- Holds a small terminal board at the end of a robot's cable harness and guides the cable beside it.
- Board: 43 × 35 mm, with two M3 holes 27 mm apart. It hangs under the bracket on clinched standoffs 6 mm long, which need 4.2 mm holes.
- Cable: 8 mm thick. It runs parallel to the line of the two board holes, 26 mm above the standoffs' upper ends and 7 mm to one side.
- The cable's plug, 29 × 10 mm, must pass through the guide.
- The nearer board hole is 10 mm from the guide.
- Load: a tug on the cable by hand. Room air.
- 300 a year.

A foot for the board and an upright ring for the cable can be one piece of sheet with one bend. I cut it by laser, which gives the ring and the holes in the same pass, and fold the ring up.

The plug's diagonal is √(29² + 10²) = 31 mm, so the ring's bore is 36 mm and the cable can be threaded with its plug on. The ring is 5.5 mm wide and runs into the foot over a broad neck, so a tug on the cable doesn't bend it at one narrow place.

The foot is 46 mm long and 31 mm wide, a little longer than the board. Two 4.2 mm holes take the standoffs.

I choose 1.5 mm aluminium 5052. It folds round an inner radius of its own thickness without cracking, and it is soft enough for standoffs to clinch into.

CAD program (build123d, mm):

```python
"""Terminal bracket."""

from build123d import *

SHEET_T = 1.5
TERMINAL_L, TERMINAL_W, EYE_AT, EYE_D, EYE_BORE = 46, 31, (-10, 26), 47, 36
TERMINAL_STUDS = [(10, -3), (37, -3)]
STANDOFF_D = 4.2


def holes(points, d, z0, z1, plane=Plane.XY):
    with Locations(*[plane.location * Pos(x, y, (z0 + z1) / 2) for x, y in points]):
        Cylinder(d / 2, abs(z1 - z0), mode=Mode.SUBTRACT)


def angle_section(foot, height, t):
    """A sheet with one bend of radius t: the foot lies on z = 0 from x = 0 to foot (signed), the leg's inner face is at x = 0."""
    way = foot / abs(foot)
    with BuildSketch(Plane.XZ) as section:
        with BuildLine():
            FilletPolyline((foot, 0), (-way * t, 0), (-way * t, height), radius=2 * t)
            FilletPolyline((foot, t), (0, t), (0, height), radius=t)
            Line((foot, 0), (foot, t))
            Line((0, height), (-way * t, height))
        make_face()
    return section.sketch


def eye_outline():
    """The terminal bracket's guide ring, from the end of its bend."""
    with BuildSketch() as eye:
        with Locations(EYE_AT):
            Circle(EYE_D / 2)
        Polygon((-TERMINAL_W / 2, 0), (TERMINAL_W / 2, 0), (TERMINAL_W / 2, 8), (EYE_AT[0] + EYE_D / 2 - 2, EYE_AT[1] + 6), (-TERMINAL_W / 2, 8), align=None)
        with Locations((0, SHEET_T)):
            Rectangle(2 * EYE_D, EYE_D, align=(Align.CENTER, Align.MAX), mode=Mode.SUBTRACT)
        with Locations(EYE_AT):
            Circle(EYE_BORE / 2, mode=Mode.SUBTRACT)
    return eye.sketch


with BuildPart() as bracket:
    extrude(Pos(0, 0, -SHEET_T) * angle_section(TERMINAL_L, 2 * SHEET_T + 1, SHEET_T), TERMINAL_W / 2, both=True)
    extrude(Plane.YZ * eye_outline(), SHEET_T, dir=(-1, 0, 0))
    holes(TERMINAL_STUDS, STANDOFF_D, -SHEET_T, 0)

result = bracket.part
```
